- Base of a bench-top microplate stacker: carries drives, electrics, deck and head. 200 a year, 6 kg at most.
- Datum (mm): x from middle, y from reader end, z from underside.
- Deck with 250 N reader: z 66.5; M4 at y 10.5 (x 0, ±165) and x ±200.5 (y 33, 242, 454).
- Shelf: z 93.5, M5 at (±199, 487). Far posts: z 95, M5 at (±199, 645). Both share 130 N plus the head.
- Floor, M4: feet (±184, 60/580); bed (−140, 603), (142, 571), (±70, 476). M3: board (65/185, 300/390), supply (−90, 192.5/247.5).
- Reader end: C14 inlet 56 × 28 at x −138.5, z 30; DE-9 at x 37.5, z 43.
- Far end: M5 transport screw at x −39, z 29.5; lamp, 8 mm, at x 150, z 72.
- Right side: cable at y 486, z 70.
- Protective earth: bought M4 stud, welded to the floor at (−170, 110) and masked from the paint.
- Drives' bay, beyond y 456, drains 40 ml; a rubber kerb 12 mm high, glued to the floor at y 446 to 456, keeps it from the electrics. Ethanol wipes.

Drives, deck and head bolt to this part at different heights, so floor, walls and bearing lips are folded from one blank of 1.5 mm DC01 steel, laser-cut and powder-coated.

The lips turn inward by 20 mm. They carry the deck at 66.5 mm and stiffen the top of each wall. Behind the deck the sides step up, and a 40 mm length of lip on each side takes the shelf at 93.5 mm. The far wall's lip stands 1.5 mm higher, at 95 mm, because its posts have no shelf under them; all four posts then start level.

The blank is about 0.47 m², so it weighs 0.47 × 1.5 × 7.85 = 5.5 kg. Sheet of 2 mm would weigh 7.4 kg and break the limit. An M4 thread cut in 1.5 mm would have only two turns, so the M4 and M5 threads are pressed-in clinch nuts.

Eight 8 mm holes in the bay's floor let a spill out onto the bench.

The part in CadQuery (millimetres):

```python
"""Tray."""

import cadquery as cq

T, R, SEAM = 1.5, 2, 0.25                       # sheet, its inside bend radius, the gap at box corners
BEND = T + R
HALF_W, DEPTH, FLANGE, FOOT_H = 210, 656, 20, 8
FLOOR_Z, DECK_Z, SHELF_Z = FOOT_H + T, 76, 103
LEDGE_Y, STEP_Y, SHELF_Y = 462, 475, 521       # the deck lies on the shelf's ledge and lifts off alone
RIM_X = 200.5
DECK_SCREWS = [(x, 10.5) for x in (-165, 0, 165)] + [(x, y) for y in (33, 242, 454) for x in (-RIM_X, RIM_X)]
REAR_HOLES = [(70, 62), (148.5, 62), (109, 19)]
POSTS = [(x, y) for y in (487, 645) for x in (-199, 199)]       # the pair on the shelf, then the far pair
FEET = [(x, y) for y in (60, 580) for x in (-184, 184)]
DRAIN_D = 8
DRAINS = [(side * x, y) for side in (-1, 1) for x, y in ((50, 512), (50, 577), (180, 500), (100, 640))]
INLET, INLET_BODY, INLET_EARS = (-138.5, 38), (56, 28), [(0, -20), (0, 20)]   # IEC 60320 C14, fuses 5 x 20
SERIAL, SERIAL_POSTS = (37.5, 51), [(-12.5, 0), (12.5, 0)]                    # DE-9
SERIAL_BODY = (19.3, 10.7)
SUPPLY = (-90, 220)
SUPPLY_SCREWS = [(0, -27.5), (0, 27.5)]
LAMP = (150, 80)
GROMMET = (486, 78)
BOARD = (125, 345)
BOARD_HOLES = [(x, y) for x in (-60, 60) for y in (-45, 45)]
STACK_Y = 551
REACH = 84
PLATE_T = 8
BED_Z = FLOOR_Z + PLATE_T
BED_SCREWS = [(-140, 52), (142, 20), (-70, -75), (70, -75)]
X_RAIL = dict(w=15, h=10, length=230, pitch=40, count=6, sink=4.5, top=16, block=(58.8, 32), holes=25, thread=4)
CARRIAGE_Z = BED_Z + X_RAIL["top"]
TONGUE = (45, 99.5)
TRANSPORT = (TONGUE[0] - REACH, CARRIAGE_Z + PLATE_T / 2)
CLINCH = {3: (4.2, 6.3, 1.5), 4: (5.4, 7.9, 2), 5: (6.4, 8.7, 2)}             # shank, body, height


def moved(points, x=0, y=0):
    return [(u + x, v + y) for u, v in points]


def both(size):
    return -size, size


def block(x, y, z):
    return (
        cq.Workplane("XY")
        .box(x[1] - x[0], y[1] - y[0], z[1] - z[0], centered=False)
        .translate((x[0], y[0], z[0]))
    )


def drill(plane, origin, points, d):
    """Pins one sheet thick that rise from the plane."""
    return cq.Workplane(plane, origin=origin).pushPoints(points).circle(d / 2).extrude(T)


def window(center, size, radius):
    """A rounded opening through the sheet at y = 0."""
    return (
        cq.Workplane("XZ", origin=(0, T, -FOOT_H))
        .center(*center)
        .rect(*size)
        .extrude(T)
        .edges("|Y")
        .fillet(radius)
    )


def fold(plane, points, span):
    """A strip with square left-hand bends that lies left of the points, drawn out along the plane's normal."""
    line = [cq.Vector(*p) for p in points]
    left = [
        cq.Vector(),
        *(cq.Vector(a.y - b.y, b.x - a.x).normalized() * T for a, b in zip(line, line[1:])),
        cq.Vector(),
    ]
    other = [p + a + b for p, a, b in zip(line, left, left[1:])]
    length = span[1] - span[0]
    base = cq.Workplane(plane).workplane(offset=span[0])
    strip = base.polyline(line + other[::-1]).close().extrude(length)
    for corners, radius in ((line[1:-1], BEND), (other[1:-1], R)):
        for corner in corners:
            middle = base.plane.toWorldCoords(corner + cq.Vector(0, 0, length / 2))
            strip = strip.edges(cq.selectors.NearestToPointSelector(middle.toTuple())).fillet(radius)
    return strip


low, high, far = (z - FOOT_H for z in (DECK_Z - T, SHELF_Z - T, SHELF_Z))
edge = HALF_W - BEND
lip = HALF_W - FLANGE

tray = (
    block(both(edge), (BEND, DEPTH - BEND), (0, T))
    .union(fold("YZ", [(FLANGE, low), (0, low), (0, 0), (FLANGE, 0)], both(edge)))
    .union(fold("YZ", [(DEPTH - FLANGE, 0), (DEPTH, 0), (DEPTH, far), (DEPTH - FLANGE, far)], both(edge)))
    .union(block(both(HALF_W), (0, T), (BEND + T, low - BEND - T)))
    .union(block(both(HALF_W), (DEPTH - T, DEPTH), (BEND + T, far - BEND - T)))
    # short, so the punch passes the end flanges
    .union(fold("XZ", [(lip, 0), (HALF_W, 0), (HALF_W, low - BEND)], (FLANGE + T - DEPTH, -FLANGE - T)))
    .union(fold("XZ", [(HALF_W, FLANGE), (HALF_W, low), (lip, low)], (SEAM - LEDGE_Y, -FLANGE - T)))
    .union(fold("XZ", [(HALF_W, FLANGE), (HALF_W, high), (lip, high)], (T - SHELF_Y, -STEP_Y - BEND - 1)))
    .union(block((HALF_W - T, HALF_W), (T + SEAM, FLANGE + 2 * T), (BEND + T, low - BEND - T)))
    .union(block((HALF_W - T, HALF_W), (T + SEAM, FLANGE - T), (BEND + T, low)))
    .union(block((HALF_W - T, HALF_W), (LEDGE_Y + T, STEP_Y), (BEND + T, low)))
    .union(block((HALF_W - T, HALF_W), (STEP_Y, DEPTH - T - SEAM), (BEND + T, high - BEND)))
    .mirror("YZ", union=True)
)

# flanges and floor
tray = (
    tray.cut(drill("XY", (0, 0, low - T), DECK_SCREWS, CLINCH[4][0]))
    .cut(drill("XY", (0, 0, high - T), POSTS[:2], CLINCH[5][0]))
    .cut(drill("XY", (0, 0, far - T), POSTS[2:], CLINCH[5][0]))
    .cut(drill("XY", (0, 0, 0), FEET + moved(BED_SCREWS, 0, STACK_Y), CLINCH[4][0]))
    .cut(drill("XY", (0, 0, 0), moved(BOARD_HOLES, *BOARD), CLINCH[3][0]))
    .cut(drill("XY", (0, 0, 0), moved(SUPPLY_SCREWS, *SUPPLY), 3.4))
    .cut(drill("XY", (0, 0, 0), DRAINS, DRAIN_D))
)

# walls
tray = (
    tray.cut(window(INLET, (INLET_BODY[0] + 0.6, INLET_BODY[1] + 0.6), 1))
    .cut(drill("XZ", (0, T, -FOOT_H), moved(INLET_EARS, *INLET), CLINCH[3][0]))
    .cut(window(SERIAL, (SERIAL_BODY[0] + 0.3, SERIAL_BODY[1] + 0.3), 1.5))
    .cut(drill("XZ", (0, T, -FOOT_H), moved(SERIAL_POSTS, *SERIAL), 3.1))
    .cut(drill("XZ", (0, T, -FOOT_H), REAR_HOLES, 3.4))
    .cut(drill("XZ", (0, DEPTH, -FOOT_H), [LAMP], 8))
    .cut(drill("XZ", (0, DEPTH, -FOOT_H), [TRANSPORT], CLINCH[5][0]))
    .cut(drill("YZ", (HALF_W - T, 0, -FOOT_H), [GROMMET], 7))
)

result = tray
```
